Between a satellite's propellant tank and its thrusters, this part joins a latch valve, a gear pump and two pressure gauges without loose pipes. It stands on the fore side of a shelf, on two M3 screws 25 mm apart, 5.5 mm below the M5 inlet fitting. The shelf ends 1 mm below the inlet's axis, and the fitting passes a notch in that upper edge. Valve and pump each have a flange of 28 x 19 mm with two ports 8 mm apart and two M2 screws at (11, 7) and (-11, -7) from its middle. One gauge reads the tank's pressure before the valve, the other the line's after the pump; both have M5 threads, as has the outlet, which leaves away from the shelf. A drum of 78 mm radius lies alongside, its axis 84 mm below the inlet and 52 mm toward the valve's side. The nose plate is 81 mm from the shelf. ADN monopropellant stands at up to 30 bar, and the test is at 40. Two a year.

Flow runs from inlet to valve, across to the pump, and out. If valve and pump sit on opposite sides of one block, the valve's outlet and the pump's inlet can share one straight 3 mm passage. That settles the layout.

The block is 56 x 36 x 20 mm: 20 covers the 19 mm flanges, and 36 takes the shelf's screws on each side of the inlet. Its nearest corner clears the drum by 3 mm.

All passages are straight drillings from outside that meet inside, and every mouth is covered by a flange or a fitting, so no plugs are needed. The tank's gauge taps the inlet passage. The pump's outlet passage runs on far enough to feed both the outlet and the line's gauge, 15 mm apart on the fore face.

Passages 8 mm apart leave walls of 5 mm, so 40 bar is no strain. Titanium grade 2 suits the propellant. Gauges and fittings seal under their hexagons, so both ends of the block are sealing faces, as are the two sides. All four are milled, and the holes drilled in a jig.

The model, in build123d:

```python
"""Manifold."""

import math
from dataclasses import dataclass
from build123d import *

PORT = 5
PASSAGE = 3
MANIFOLD = (56, 36, 20)
MANIFOLD_SCREWS = [(12.5, -5.5), (-12.5, -5.5)]
MANIFOLD_OUTLET = -11
MANIFOLD_GAUGE = 4
PUMP_X, LATCH_X, TANK_GAUGE_X, PORT_PITCH = -42, -34, -13, 8  # from the manifold's aft face
FLANGE_SCREWS = [(11, 7), (-11, -7)]
PITCH = {2: 0.4, 2.5: 0.45, 3: 0.5, 4: 0.7, 5: 0.8, 6: 1}
LOW = (Align.CENTER, Align.CENTER, Align.MIN)


@dataclass(frozen=True)
class Holes:
    """Equal holes. places: (mouth, direction) of each; d and depth are the drill's, or the reamer's."""

    places: list
    d: float
    depth: float
    blind: bool = False
    tap: float = 0
    pitch: float = 0
    thread: float = 0
    sink: float = 0
    seat: tuple = ()
    ream: bool = False


def tapped_blind(places, m, grip, depth=None):
    """The thread runs two pitches past the screw's tip, and the drill two more, unless its depth is given."""
    return Holes(places, m - PITCH[m], depth or grip + 4 * PITCH[m], True, m, PITCH[m], grip + 2 * PITCH[m])


def drill(*sets):
    """Cuts sets of holes into the part that is being built."""
    for holes in sets:
        r = holes.d / 2
        with Locations(*[Plane(origin=at, z_dir=way) for at, way in holes.places]):
            Cylinder(r, holes.depth, align=LOW, mode=Mode.SUBTRACT)
            if holes.blind:
                with Locations((0, 0, holes.depth)):
                    Cone(r, 0, r / math.tan(math.radians(59)), align=LOW, mode=Mode.SUBTRACT)
            if holes.tap:
                Cylinder(holes.tap / 2, holes.thread, align=LOW, mode=Mode.SUBTRACT)
            if holes.sink:
                Cone(holes.sink / 2, r, holes.sink / 2 - r, align=LOW, mode=Mode.SUBTRACT)
            if holes.seat:
                Cylinder(holes.seat[0] / 2, holes.seat[1], align=LOW, mode=Mode.SUBTRACT)


def manifold_side(side, x, points):
    return [((x + side * -px, side * MANIFOLD[1] / 2, pz), (0, -side, 0)) for px, pz in points]


OUTLET_PORTS = [((-MANIFOLD[0], y, 0), (1, 0, 0)) for y in (MANIFOLD_OUTLET, MANIFOLD_GAUGE)]
MANIFOLD_HOLES = [  # inlet, the tank's gauge, latch valve, cross passage, pump, outlet and the line's gauge
    tapped_blind([((0, 0, 0), (-1, 0, 0))], PORT, 5),
    Holes([((0, 0, 0), (-1, 0, 0))], 3.3, -LATCH_X - PORT_PITCH / 2 + 1, True),
    tapped_blind(manifold_side(1, TANK_GAUGE_X, [(0, 0)]), PORT, 5),
    Holes(manifold_side(1, TANK_GAUGE_X, [(0, 0)]), PASSAGE - 0.5, MANIFOLD[1] / 2, True),
    Holes(manifold_side(1, LATCH_X + PORT_PITCH / 2, [(0, 0)]), PASSAGE, MANIFOLD[1] / 2, True),
    Holes(manifold_side(1, LATCH_X - PORT_PITCH / 2, [(0, 0)]) + manifold_side(-1, PUMP_X + PORT_PITCH / 2, [(0, 0)]), PASSAGE, MANIFOLD[1] / 2 + 0.5),
    tapped_blind(OUTLET_PORTS, PORT, 5, 7.4),
    Holes(OUTLET_PORTS, PASSAGE - 0.5, MANIFOLD[0] + PUMP_X - PORT_PITCH / 2 - 0.3),
    Holes(manifold_side(-1, PUMP_X - PORT_PITCH / 2, [(0, 0)]), PASSAGE, MANIFOLD[1] / 2 + MANIFOLD_GAUGE, True),
    tapped_blind(manifold_side(1, LATCH_X, FLANGE_SCREWS) + manifold_side(-1, PUMP_X, FLANGE_SCREWS), 2, 3),
    tapped_blind([((0, y, z), (-1, 0, 0)) for y, z in MANIFOLD_SCREWS], 3, 5),
]

with BuildPart() as block:
    with BuildSketch():
        with Locations((-MANIFOLD[0] / 2, 0)):
            RectangleRounded(MANIFOLD[0], MANIFOLD[1], 1)
    extrude(amount=MANIFOLD[2] / 2, both=True)
    drill(*MANIFOLD_HOLES)

result = block.part
```
